- One ring on each side of a bearing pair on a ball screw's journal. They pass the clamping force to the inner rings.
- Journal: 12 mm in diameter, 36 long from the screw's shoulder. The last 14 mm are threaded, behind a run-out groove 1.5 wide.
- Shoulder: 16 mm in diameter, chamfered 0.8.
- Bearing pair: 16 wide; inner rings 12 to 17.1 mm in diameter, outer parts from 17.2.
- The lock nut, 8 long, must sit wholly on the journal.
- A fixed plate with an 18 mm bore surrounds the first ring.
- Axial load 1.07 kN, either way, at 3000 rpm. The faces must not tilt the bearings.
- Two per slide: 2,000 a year.

Tilted faces would bend the bearing rings, so parallel faces are the point of this part. It is turned and bored from C45 in one chucking, parted off, then ground on both faces and blackened.

The outside is 16.5 mm. That supports the inner ring well beyond the screw's chamfered shoulder, stays inside the ring's 17.1 mm, and clears the fixed 18 mm bore by 0.75 mm.

Length: 36 − 16 − 8 leaves 12 mm for two rings. At 5 mm each, 2 mm of journal is spare, and the second ring gives the bearing a ground face in place of the nut's.

The bore has 0.03 mm of play on the journal, and the edges are broken 0.3 mm. At the shoulder, contact runs from 12.6 to 14.4 mm in diameter: 1,074 / 38 mm² = 28 MPa from the drive's thrust, on top of the lock nut's clamping.

The model, in build123d:

```python
"""Collar."""

from build123d import *

JOURNAL_D = 12
COLLAR_D = 16.5
COLLAR_L = 5
COLLAR_BREAK = 0.3
FIT = 0.03  # play of the bore on the journal, in diameter
ABOVE = (Align.CENTER, Align.CENTER, Align.MIN)

with BuildPart() as collar:
    Cylinder(COLLAR_D / 2, COLLAR_L, align=ABOVE)
    Hole((JOURNAL_D + FIT) / 2)
    chamfer(collar.edges().filter_by(GeomType.CIRCLE), COLLAR_BREAK)

result = collar.part
```
